Design the piece that guides a fine stage's table along x and turns a drive stroke of 28 µm into at least 95, without friction. Datum: middle of its underside; places x/y, mm.

- Room 60 × 60 × 9; corners beyond ±20.5, but for a 5 mm inner radius, stay free for M4 screws at ±25/±25.
- Base: M3 screws −23/−4.5, −8/−3.5, 23/−4.5, 18.5/−20, −10/25.5, 9/25.5; 3 mm pins ±26/0.5; stop pin 21.7/10.7, acting at ±0.15.
- Table, underside at z 8.3: M3 screws at x −25 and 10.5, y 8.5 and 16.5, in pockets 13.06 long and 0.5 deep, 5.06 wide at x −25 to locate the table and 5.4 wide at x 10.5.
- Drive: ceramic stack 5 × 5 × 18 with hard end pieces (towards −x a block 6.2 wide, 7.8 high and 2 thick; towards +x a 7.2 mm shoe, 1.2 thick, with a foot 5.4 mm across and 0.6 long), along x at y −12.5, z 4; push only, 670 N at most. M6 × 0.5 seat screw from −x.
- From +x, an M6 × 0.5 barrel with a 6 mm clip behind it, and a 6 mm spring on a 5.3 mm plunger that sits 1.2 deep in the part, 60 to 104 N towards −x.
- Two electrodes 9 × 7.4 × 2 at y 21.3 face a moving wall across 0.25 mm.
- Connector block: x −18.5 to 4.3, y below −21.6.

Payload 2 kg; 200 yearly.

No friction means bending, and clamped leaves could slip, so frame, carriage, leaves and lever are one piece.

42CrMo4 bought at 30 HRC yields near 750 MPa and needs no heat treatment that could warp thin necks. The slots are milled, 2.2 mm wide and 8 deep, while a carrier holds the loose parts; it is then milled and ground away.

- The lever's arms, 4.1 and 22 mm, give 5.4:1. About 3.8 should remain under load: 106 µm, to be tested.
- The input hinge, 0.6 mm thick, bears 670 / (0.6 × 8) = 140 MPa plus bending. The pivot is 0.5 mm thick, the link's necks 0.35.
- Four leaves in opposed pairs, 0.35 mm at their necks, keep the carriage straight.
- The spring's arm widens from 3.2 to 5.4 mm towards its root, where the moment is greatest.
- Two pads rise 0.8 mm: 0.3 for the running gap, 0.5 into the table.
- A 3.3 mm hole round the stop pin gives the ±0.15.

The part in CadQuery (millimetres):

```python
"""Body."""

import math
import cadquery as cq

SIZE = 60
HALF = SIZE / 2
BASE_T = 6
BODY_T = 8
TABLE_GAP = 0.3
NOTCH, NOTCH_R = 9.5, 5  # key clearance over the mounting screws
TIP_R = 0.5  # upright edges beside the notches
EDGE = 0.3
LEAD_IN = 0.2
COARSE = {1.6: 0.35, 2: 0.4, 3: 0.5, 4: 0.7}
AXIS_Z = 10
BODY_MID = AXIS_Z - BASE_T
STACK_Y = -12.5
INPUT_ARM, OUTPUT_ARM = 4.1, 22  # 5.4 : 1 by geometry
PIVOT_Y = STACK_Y - INPUT_ARM
LINK_Y = PIVOT_Y + OUTPUT_ARM
SLOT = 2.2
NECK_R = SLOT / 2
LEAF_T, LEAF_W = 0.35, 1.6  # at a leaf's two necks, and between them
LEAF_L, LEAF_NECK = 14, 5  # four leaves give 0.2 N/um
LEAF_ROOM = LEAF_W / 2 + SLOT
LEAF_X = 16.2
LINK_L, LINK_NECK = 10, 4
PIVOT_T, INPUT_T, HINGE_L = 0.5, 0.6, 3.4
LEVER_X0, LEVER_X1, LEVER_TIP_X, LEVER_TAPER_Y = 2.3, 7.8, 5.6, -7
HINGE_X = LEVER_X0 - HINGE_L / 2
ANVIL_W, ANVIL_T = 3.2, 1.2  # between the input hinge and the stack's shoe
ANVIL_X = LEVER_X0 - HINGE_L - ANVIL_T
TABLE_SCREW_X, TABLE_SCREW_Y, TABLE_SCREW_PITCH = (-25, 10.5), 12.5, 8
TABLE_SCREWS = [(x, TABLE_SCREW_Y + side * TABLE_SCREW_PITCH / 2) for x in TABLE_SCREW_X for side in (-1, 1)]
PAD_W, PAD_IN = 5, 0.5  # two oblong pads pilot the table
PAD_L = TABLE_SCREW_PITCH + PAD_W
PAD_TOP = BODY_T + TABLE_GAP + PAD_IN
PAD_TAP_DEEP = 5.2
SPINE_Y0, SPINE_Y1 = 7.2, 14.2  # the leaves' roots
TAIL_Y0, TAIL_Y1, TAIL_CLEAR_Y = 5.7, 19.3, 23.5  # the tail runs out to the far side
ARM_X = LEAF_X - LEAF_ROOM  # the face that the spring bears on
TAB_X = 24.6  # the end that carries the stop's hole
PIN_D = 3
PIN_SLIP, PIN_SLOT_W, PIN_SLOT_L = 3.02, 3.04, 3.8  # in the body, the first dowel has a reamed hole and the second a slot
DOWELS = [(26, 0.5), (-26, 0.5)]
STOP = (21.7, (SPINE_Y0 + SPINE_Y1) / 2)
STOP_PLAY = 0.15  # each way: past travel and zero trim, short of the sensor's gap
STOP_D = PIN_D + 2 * STOP_PLAY
SEAT_D, SHOE_SEAT = 5.45, 0.4  # the seats of shoe and plunger are sunk through the two M6 holes
BAY_W, BAY_X0, BAY_STEP_X = 6.4, -24.5, -11
PLUNGER_SEAT = 1.2
SPRING_BAY_W, CLIP_BAY_W, CLIP_BAY_L, WALL_X = 6.6, 7.6, 3, 25.3
SPIGOT_D = 6
SLIT_Y, SLIT_W, SLIT_DEEP = -17.7, 0.4, 3  # relief between the adjuster's boss and the corner
VANE_X, VANE_T, VANE_Y1 = -3, 3, 26.2
SENSOR_GAP = 0.25
ELECTRODE_T = 2
SENSOR_SLOT = SENSOR_GAP + ELECTRODE_T
SENSOR_HALF = VANE_T / 2 + SENSOR_SLOT
RECESS_X0 = -18.5
RECESS_X1 = 4.3
RECESS_R = 2
BODY_RECESS_Y = -21.6
BODY_SCREWS = [(-23, -4.5), (-8, -3.5), (23, -4.5), (18.5, -20), (-10, 25.5), (9, 25.5)]


def oblong(x0, x1, y0, y1, r=0):
    """A block as high as the body, its upright edges rounded if r is given."""
    block = cq.Workplane().center((x0 + x1) / 2, (y0 + y1) / 2).rect(x1 - x0, y1 - y0).extrude(BODY_T)
    return block.edges("|Z").fillet(r) if r else block


def slots(*corners):
    """Slots that run from each point of their middle line to the next."""
    tools = []
    for (x0, y0), (x1, y1) in zip(corners, corners[1:]):
        length = math.hypot(x1 - x0, y1 - y0) + SLOT
        angle = math.degrees(math.atan2(y1 - y0, x1 - x0))
        tools.append(cq.Workplane().center((x0 + x1) / 2, (y0 + y1) / 2).slot2D(length, SLOT, angle).extrude(BODY_T))
    return tools


def notched_square():
    """The plan of body and table."""
    notches = (
        cq.Workplane()
        .rarray(SIZE, SIZE, 2, 2)
        .rect(2 * NOTCH, 2 * NOTCH)
        .extrude(BODY_T)
        .edges("|Z")
        .fillet(NOTCH_R)
    )
    return (
        cq.Workplane()
        .rect(SIZE, SIZE)
        .extrude(BODY_T)
        .cut(notches)
        .edges("|Z and (>X or <X or >Y or <Y)")
        .fillet(TIP_R)
    )


def bore(at, way, d, depth):
    """A hole from a point along a direction."""
    return cq.Workplane(cq.Plane(origin=at, normal=way)).circle(d / 2).extrude(depth)


def blind_thread(at, d, depth):
    """A tapped hole downwards, its core two pitches deeper, and the drill's point."""
    pitch = COARSE[d]
    core, end = d - pitch, depth + 2 * pitch
    return (
        cq.Workplane("XZ", origin=at)
        .polyline([(0, 0), (d / 2, 0), (d / 2, -depth), (core / 2, -depth), (core / 2, -end), (0, -end - point(core))])
        .close()
        .revolve(360, (0, 0, 0), (0, 1, 0))
    )


def point(d):
    """The height of a 140 degree drill's point."""
    return d / 2 * math.tan(math.radians(20))


def sink(at, way, d):
    """A 90 degree cone of that mouth."""
    return cq.Workplane(obj=cq.Solid.makeCone(d / 2, 0, d / 2, cq.Vector(*at), cq.Vector(*way)))


def recess(back):
    """The room of socket block and board."""
    return oblong(RECESS_X0, RECESS_X1, -HALF - 5, back).edges("|Z and >Y").fillet(RECESS_R)


def leaf_slots(length, neck):
    """The two slots that leave a leaf standing along x, thin at both ends"""
    slot = oblong(neck / 2, length - neck / 2, LEAF_W / 2, LEAF_ROOM)
    for x in (0, length - neck):
        slot = slot.union(oblong(x, x + neck, LEAF_T / 2, LEAF_ROOM, NECK_R))
    return slot.mirror("XZ", union=True)


def stack_bay():
    """Narrow along the stack, wider round its terminals and shoe"""
    wide = INPUT_ARM - PIVOT_T / 2
    return [oblong(BAY_X0, ANVIL_X, STACK_Y - BAY_W / 2, STACK_Y + BAY_W / 2, NECK_R),
            oblong(BAY_STEP_X, ANVIL_X, STACK_Y - wide, STACK_Y + wide, NECK_R)]


def spring_bay():
    """With room for the clip at the wall"""
    return [oblong(ARM_X, WALL_X, STACK_Y - SPRING_BAY_W / 2, STACK_Y + SPRING_BAY_W / 2, NECK_R),
            oblong(WALL_X - CLIP_BAY_L, WALL_X, STACK_Y - CLIP_BAY_W / 2, STACK_Y + CLIP_BAY_W / 2, NECK_R)]


def body_slots():
    """All that parts carriage, leaves, link and lever from the frame"""
    h, wide = SLOT / 2, INPUT_ARM - PIVOT_T / 2
    inner, outer = LEAF_X - LEAF_ROOM + h, LEAF_X + LEAF_ROOM - h
    above, below, heel, toe = LINK_Y + LEAF_ROOM - h, LINK_Y - LEAF_ROOM + h, PIVOT_Y - LEAF_ROOM + h, STACK_Y - SPRING_BAY_W / 2 - h
    tools = []
    # Four guide leaves in opposed pairs, and the link
    leaf = leaf_slots(LEAF_L, LEAF_NECK).rotate((0, 0, 0), (0, 0, 1), 90)
    for x in (-LEAF_X, LEAF_X):
        for y in (SPINE_Y0 - LEAF_L, SPINE_Y1):
            tools.append(leaf.translate((x, y, 0)))
    tools.append(leaf_slots(LINK_L, LINK_NECK).translate((LEVER_X0 - LINK_L, LINK_Y, 0)))
    # Tail, and the tab for the stop
    tools += slots((-HALF - 4, TAIL_Y0 - h), (-outer, TAIL_Y0 - h))
    tools.append(oblong(-HALF - 5, -outer, TAIL_Y1, TAIL_CLEAR_Y))
    tools += slots((outer, SPINE_Y1 + h), (TAB_X + h, SPINE_Y1 + h), (TAB_X + h, SPINE_Y0 - h), (outer, SPINE_Y0 - h))
    # Spine, vane and the pad beside it
    for side in (-1, 1):
        tools.append(oblong(*sorted((VANE_X + side * VANE_T / 2, VANE_X + side * SENSOR_HALF)), SPINE_Y1, VANE_Y1 + SLOT, h))
    left, right = VANE_X - SENSOR_HALF + h, VANE_X + SENSOR_HALF - h
    tools += slots((left, VANE_Y1 + h), (right, VANE_Y1 + h))
    tools += slots((-inner, SPINE_Y1 + h), (left, SPINE_Y1 + h))
    tools += slots((right, SPINE_Y1 + h), (LEVER_TIP_X + h, SPINE_Y1 + h), (LEVER_TIP_X + h, TAIL_Y1 + h), (inner, TAIL_Y1 + h))
    # Lever, and the carriage's arm beside it
    tools += slots((-inner, below), (LEVER_X0 - h, below), (LEVER_X0 - h, STACK_Y + wide - h))
    tools += slots((HINGE_X, above), (LEVER_TIP_X + h, above), (LEVER_X1 + h, LEVER_TAPER_Y), (LEVER_X1 + h, heel), (HINGE_X, heel))
    tools += slots((LEVER_X1 + h, toe), (inner, toe), (inner, 0))
    # Pivot, input hinge and anvil
    tools.append(oblong(LEVER_X0 - HINGE_L, LEVER_X0, heel - h, PIVOT_Y - PIVOT_T / 2, NECK_R))
    for side in (-1, 1):
        tools.append(oblong(LEVER_X0 - HINGE_L, LEVER_X0, *sorted((STACK_Y + side * INPUT_T / 2, STACK_Y + side * wide)), NECK_R))
        tools.append(oblong(ANVIL_X - SLOT, HINGE_X, *sorted((STACK_Y + side * ANVIL_W / 2, STACK_Y + side * wide))))
    return tools + stack_bay() + spring_bay()


def pads():
    return (
        cq.Workplane(origin=(0, 0, BODY_T))
        .pushPoints([(x, TABLE_SCREW_Y) for x in TABLE_SCREW_X])
        .rect(PAD_W, PAD_L)
        .extrude(PAD_TOP - BODY_T)
        .edges("|Z")
        .fillet(PAD_W / 2 - 0.1)
        .faces(">Z")
        .edges()
        .chamfer(LEAD_IN)
    )


def dowel_slot():
    return cq.Workplane().center(*DOWELS[1]).slot2D(PIN_SLOT_L, PIN_SLOT_W).extrude(BODY_T)


body = notched_square().faces(">Z").edges().chamfer(EDGE).union(pads())
for tool in [recess(BODY_RECESS_Y), *body_slots(), dowel_slot()]:
    body = body.cut(tool)

x, y = DOWELS[1]
body = body.edges(cq.selectors.BoxSelector((x - 2, y - 2, -0.1), (x + 2, y + 2, 0.1))).chamfer(EDGE)

body = body.cut(oblong(HALF - SLIT_DEEP, HALF + SLIT_DEEP, SLIT_Y - SLIT_W / 2, SLIT_Y + SLIT_W / 2))
for x, y in TABLE_SCREWS:
    body = body.cut(blind_thread((x, y, PAD_TOP), 3, PAD_TAP_DEEP))
body = body.cut(cq.Workplane().pushPoints(BODY_SCREWS).circle(3 / 2).extrude(BODY_T))
for (x, y), d in ((DOWELS[0], PIN_SLIP), (STOP, STOP_D)):
    body = body.cut(bore((x, y, 0), (0, 0, 1), d, BODY_T))
    body = body.cut(sink((x, y, 0), (0, 0, 1), d + 2 * EDGE))
body = body.cut(bore((HALF, STACK_Y, BODY_MID), (-1, 0, 0), SPIGOT_D, HALF - WALL_X + 1))
body = body.cut(bore((-HALF, STACK_Y, BODY_MID), (1, 0, 0), SPIGOT_D, HALF + BAY_X0 + 1))
body = body.cut(bore((ARM_X, STACK_Y, BODY_MID), (-1, 0, 0), SEAT_D, PLUNGER_SEAT))
body = body.cut(bore((ANVIL_X, STACK_Y, BODY_MID), (1, 0, 0), SEAT_D, SHOE_SEAT))

result = body
```
